Closing the compressor end of a turbocharger's oil space is this plate's task, while a shaft at 200,000 rpm passes through it. It drops into a 30 mm bore in an iron housing and rests on the flat rim of a sheet deflector, the datum. A bevelled circlip, 1.2 mm thick and reaching in to 22 mm across at its lugs, holds it down at 4.2 mm.

The deflector has a dome up to 18 mm across and 1.8 mm high. The rotating neck is 9.5 mm thick and carries a split ring, 1 mm thick and 10.24 mm across when free, which must stand still in a 10 mm bore with its middle at 5 mm. The compressor wheel starts at 6.6 mm. Hot oil is on one side, boost air on the other. 20,000 a year; the plate must come out again for repair.

The ring bore must be true to the rim, so both are turned in one chucking, from free-cutting steel 11SMnPb30.

The rim is 29.9 mm wide and 4.2 mm thick, up to the circlip. Its groove, 27.6 mm at the root, takes a bought 27 × 1.5 mm fluororubber O-ring. The space left is 1.2 mm, so the ring is squeezed by 0.3 mm, or 20%. Fluororubber relies on the housing staying cooled.

Underneath, a room 25.5 mm wide and 2.7 mm deep clears the deflector's dome and leaves a narrow rim to clamp it. From there a cone opening to 11.6 mm closes the split ring as the plate is pushed over it, even if the ring hangs to one side.

A 19 mm hub passes inside the circlip's lugs and extends the ring bore to 6.1 mm, 0.5 mm short of the wheel. A groove round the hub gives a lever a hold for removal.

The part in OpenSCAD (millimetres):

```openscad
// Seal plate.

$fn = 96;

EDGE = 0.3;
BORE_D = 10;
RECESS_D = 30;
RING_LEAD = 0.8;
RING_LEAD_L = RING_LEAD / tan(30);
PLATE_D = 29.9;
PLATE_RIM = 4.2;
PLATE_L = 6.1;
PLATE_HUB_D = 19;
PLATE_ROOM_D = 25.5;
PLATE_ROOM = 2.7;
PRY_D = 16.6;  // groove to lever the seal plate out by
PRY_W = 1;
O_GROOVE_D = 27.6;
O_GROOVE_W = 2;
O_GROOVE_Z = 1.1;
PLATE_OUTSIDE = [
    [PLATE_HUB_D / 2 - EDGE, PLATE_L],
    [PLATE_HUB_D / 2, PLATE_L - EDGE],
    [PLATE_HUB_D / 2, PLATE_RIM],
    [PLATE_D / 2, PLATE_RIM],
    [PLATE_D / 2, 0]
];
PLATE_INSIDE = [
    [PLATE_ROOM_D / 2, 0],
    [PLATE_ROOM_D / 2, PLATE_ROOM - 1.5],
    [PLATE_ROOM_D / 2 - 1.5, PLATE_ROOM],
    [BORE_D / 2 + RING_LEAD, PLATE_ROOM],
    [BORE_D / 2, PLATE_ROOM + RING_LEAD_L],
    [BORE_D / 2, PLATE_L]
];

// The section of a ring between two diameters, from z upward.
module groove(d0, d1, z, width) {
    translate([d0 / 2, z])
        square([(d1 - d0) / 2, width]);
}

module plate() {
    rotate_extrude()
        difference() {
            polygon(concat(PLATE_OUTSIDE, PLATE_INSIDE));
            groove(O_GROOVE_D, RECESS_D, O_GROOVE_Z, O_GROOVE_W);
            groove(PRY_D, RECESS_D, PLATE_RIM, PRY_W);
        }
}

plate();
```
